We need the large gear of the first reduction in a robot's base joint, 120 a year. It turns the hollow input of a reducer.

Take the input's flange face as datum. The flange is 112 mm across, with a 79.96 mm pilot standing 3 mm proud and six M6 threads on a 96 mm circle. A 65 mm cable sleeve runs through the middle. The mating pinion is a 20° spur gear, module 2, 28 teeth, at 124 mm centres; its teeth reach from 1 mm before the datum to 19 mm beyond it. The ratio must be close to 3.4:1.

The gear runs in grease, in a bore of 199 mm that ends 27 mm from the datum. The pinion turns at up to 4500 rpm, and the gear passes up to 85 N m both ways. It must run quietly and without noticeable play.

Centres of 124 mm at module 2 leave 2 × 124 / 2 − 28 = 96 teeth, a ratio of 3.43. The tip circle is 196 mm, which clears the 199 mm bore by 1.5 mm all round.

The tooth force is 85 / 0.096 = 885 N. Over an 18 mm face that is only about 56 MPa at the root, so wear and noise decide the steel and finish. At 13 m/s I want hard, accurate flanks: 16MnCr5, turned, drilled, hobbed and case-hardened. Hardening distorts it, so the 80 mm bore and one face are ground afterwards, and a gear shop grinds the flanks to grade 6. The teeth are cut 0.06 mm thinner than nominal, for backlash.

The wheel is a plain flat ring, centred by its bore on the pilot, with six 6.6 mm holes for M6 screws. Their 6 mm heads end 24 mm from the datum, 3 mm short of the floor.

The model, in build123d:

```python
"""J1 wheel."""

import math
from collections import namedtuple
from build123d import *

def facing(way, x=0, y=0, z=0):
    """A face through x, y, z that looks along an axis; on upright faces its own y points up."""
    out, right = {"+Z": ((0, 0, 1), (1, 0, 0)), "-Z": ((0, 0, -1), (1, 0, 0)), "+X": ((1, 0, 0), (0, 1, 0)),
                  "-X": ((-1, 0, 0), (0, -1, 0)), "+Y": ((0, 1, 0), (-1, 0, 0)), "-Y": ((0, -1, 0), (1, 0, 0))}[way]
    return Plane((x, y, z), x_dir=right, z_dir=out)


def ring_of(count, circle, start=None):
    """Points on a bolt circle, the first half a step round from x unless a first angle is given."""
    turns = [math.radians((180 / count if start is None else start) + 360 * k / count) for k in range(count)]
    return [(circle / 2 * math.cos(t), circle / 2 * math.sin(t)) for t in turns]


Thread = namedtuple("Thread", "pitch clearance counterbore head head_h key")  # ISO 261, ISO 273, ISO 4762
M = {3: Thread(0.5, 3.4, 6.5, 5.5, 3, 2.5), 4: Thread(0.7, 4.5, 8, 7, 4, 3), 5: Thread(0.8, 5.5, 10, 8.5, 5, 4),
     6: Thread(1, 6.6, 11, 10, 6, 5), 8: Thread(1.25, 9, 15, 13, 8, 6), 10: Thread(1.5, 11, 18, 16, 10, 8),
     12: Thread(1.75, 13.5, 20, 18, 12, 10), 16: Thread(2, 17.5, 26, 24, 16, 14), 20: Thread(2.5, 22, 33, 30, 20, 17)}
LEAD = 0.5  # lead-in chamfer
Stage = namedtuple("Stage", "module wheel pinion width drop bore circle screw hub hub_l set_screw motor_drop")
J1_STAGE = Stage(2, 96, 28, 18, 33, 80, 96, 6, 40, 22, (5, 6), 95)
BACKLASH = 0.06


def chamfered(profile):
    """A turned profile of (diameter, z) or (diameter, z, chamfer), as (radius, z) with its chamfers drawn."""
    corners, points = [Vector(p[0] / 2, p[1]) for p in profile], []
    for k, (corner, given) in enumerate(zip(corners, profile)):
        ways = [corners[k - 1] - corner, corners[(k + 1) % len(corners)] - corner]
        points += [corner + way.normalized() * given[2] for way in ways] if len(given) > 2 else [corner]
    return [(p.X, p.Y) for p in points]


def half_section(profile):
    """The face that a turned profile is revolved from, about z."""
    return Face(Wire.make_polygon([(r, 0, z) for r, z in chamfered(profile)]))


def sink(face, profile, at):
    with Locations(*[face * Pos(x, y) for x, y in at]):
        add(Solid.revolve(half_section(profile), 360, Axis.Z), mode=Mode.SUBTRACT)


def clear(face, m, depth, at, sunk=0):
    """Clearance holes for screws of size m, counterbored if their heads are sunk."""
    mouth = [(M[m].counterbore, 0), (M[m].counterbore, -sunk), (M[m].clearance, -sunk)] if sunk else [(M[m].clearance, 0)]
    sink(face, [(0, 0), *mouth, (M[m].clearance, -depth), (0, -depth)], at)


def involute_teeth(module, teeth):
    """The outline of a 20 degree spur gear, with a tooth on +x."""
    pitch, angle = module * teeth / 2, math.radians(20)
    base, tip, root = pitch * math.cos(angle), pitch + module, pitch - 1.25 * module
    roll = lambda r: math.tan(math.acos(min(base / r, 1))) - math.acos(min(base / r, 1))
    half = lambda r: math.pi / 2 / teeth - BACKLASH / 2 / pitch + roll(pitch) - roll(r)
    radii = [root + (tip - root) * k / 6 for k in range(7)]
    spot = lambda r, t: Vector(r * math.cos(t), r * math.sin(t))
    edges = []
    for k in range(teeth):
        mid, step = 2 * math.pi * k / teeth, 2 * math.pi / teeth
        up, down = [spot(r, mid - half(r)) for r in radii], [spot(r, mid + half(r)) for r in radii[::-1]]
        edges += [Edge.make_spline(up), Edge.make_three_point_arc(up[-1], spot(tip, mid), down[0]), Edge.make_spline(down),
                  Edge.make_three_point_arc(down[-1], spot(root, mid + step / 2), spot(root, mid + step - half(root)))]
    return Face(Wire(edges))


def wheel_profile(s, stock=0):
    tip = s.module * (s.wheel + 2)
    return [(s.bore - 2 * stock, 0, LEAD), (tip, 0), (tip, s.width + stock), (s.bore - 2 * stock, s.width + stock, LEAD + 2 * stock)]


stage = J1_STAGE

with BuildPart() as gear:
    extrude(involute_teeth(stage.module, stage.wheel), stage.width)
    revolve(half_section(wheel_profile(stage)), Axis.Z, mode=Mode.INTERSECT)
    clear(facing("+Z", z=stage.width), stage.screw, stage.width, ring_of(6, stage.circle))

result = gear.part
```
